The base of a robot's vacuum gripper joins everything to the arm's column. Every gram counts against a 12 kg payload.

Datum: column axis (x, y in mm).

- Column, above: 38 mm foot, 14 mm pilot 4 mm long, four M5 threads on a 27 mm circle at 45°.
- Two cup rails, below: 20 mm wide, along y at x = ±80; M5 threads at y = ±71.
- Above, with M5 threads in their undersides: manifolds 20 × 84 at x = ±42, threads at y = ±18; ejector 26 × 58 at (−34, −91), threads 36 apart along y; valve 44 × 26 at (0, 88), threads 26 apart along x.
- Hose clamp, above: foot 66 × 24 at (20, −98), turned 20°, two M5 screws from above, 52 apart.
- Load: two 3 kg cartons, doubled for acceleration.

Weight points to aluminium: in 8 mm 6061-T6 the plate weighs about 0.43 kg, where stainless of the same size would weigh 1.3 kg.

The shape follows what it carries. A 108 × 160 mm frame holds column and manifolds. Four lugs, 18 mm wide, reach out to the rails. One tongue carries the ejector and hose clamp, the other the valve. Two 60 × 38 mm windows take out another 0.1 kg where nothing is mounted.

Doubled, the cartons weigh 118 N, or 29 N per lug. At 26 mm from the frame that bends a lug with about 4 N/mm².

Column, manifolds, ejector and valve have threads underneath, so their screws pass up through 5.5 mm holes; the rails' screws pass down through the same size. The clamp's screws go into two M5 threads in the plate. A 14 mm hole centres the column.

The outline is laser-cut, the holes are drilled, and the plate is tumbled and anodised.

The model, in CadQuery:

```python
"""Gripper plate."""

import cadquery as cq

CLEARANCE = {2: 2.4, 2.5: 2.9, 3: 3.4, 4: 4.5, 5: 5.5, 6: 6.6, 8: 9, 10: 11, 12: 13.5}
COLUMN_PILOT, COLUMN_CIRCLE = (14, 4), 27  # diameter and length; its screws come from under the plate
GRIPPER_PLATE, PLATE_LUG, PLATE_WINDOW, PLATE_WINDOW_Y = (108, 160, 8), 18, (60, 38), 44
PLATE_TONGUES = (((-48, 52), -122), ((-24, 24), 104))  # from x to x, and out to y: one for ejector and clamp, one for the valve
CUP_RAIL, CUP_RAIL_X, CUP_RAIL_SCREWS = (20, 250, 16), 80, GRIPPER_PLATE[1] - PLATE_LUG
MANIFOLD_X = 42
MANIFOLD_SCREWS = 36
EJECTOR_XY = (-34, -91)
EJECTOR_SCREWS = 36
VALVE_Y = 88
VALVE_SCREWS = 26
GRIPPER_CLAMP = (20, 20, 30)  # swing, level and tilt
HOSE_CLAMP_XY, HOSE_CLAMP_SCREWS = (20, -98), 52


def either(size):
    return -size / 2, size / 2


def unit_screws():
    """They come from under the plate: into the ejector and the valve."""
    x, y = EJECTOR_XY
    return [*((x, y + dy) for dy in either(EJECTOR_SCREWS)), *((dx, VALVE_Y) for dx in either(VALVE_SCREWS))]


def make_gripper_plate():
    """An open frame: two stringers and three cross bars, whose lugs reach out to the rails."""
    width, length, thick = GRIPPER_PLATE
    plate = (
        cq.Workplane("XY")
        .rect(width, length)
        .extrude(thick)
        .rarray(1, CUP_RAIL_SCREWS, 1, 2)
        .rect(2 * CUP_RAIL_X + CUP_RAIL[0], PLATE_LUG)
        .extrude(thick)
    )
    for (left, right), reach in PLATE_TONGUES:
        plate = plate.moveTo((left + right) / 2, reach / 2).rect(right - left, abs(reach)).extrude(thick)
    plate = (
        plate.rarray(1, 2 * PLATE_WINDOW_Y, 1, 2)
        .rect(*PLATE_WINDOW)
        .cutBlind(thick)
        .edges("|Z")
        .fillet(5)
    )
    return (
        plate.faces(">Z")
        .workplane(origin=(0, 0, thick))
        .hole(COLUMN_PILOT[0])
        .rarray(2 * CUP_RAIL_X, CUP_RAIL_SCREWS, 2, 2)
        .hole(CLEARANCE[5])
        .polarArray(COLUMN_CIRCLE / 2, 45, 360, 4)
        .hole(CLEARANCE[5])
        .rarray(2 * MANIFOLD_X, MANIFOLD_SCREWS, 2, 2)
        .hole(CLEARANCE[5])
        .pushPoints(unit_screws())
        .hole(CLEARANCE[5])
        .transformed(offset=(*HOSE_CLAMP_XY, 0), rotate=(0, 0, GRIPPER_CLAMP[0]))
        .pushPoints([(x, 0) for x in either(HOSE_CLAMP_SCREWS)])
        .hole(5)
    )


result = make_gripper_plate()
```
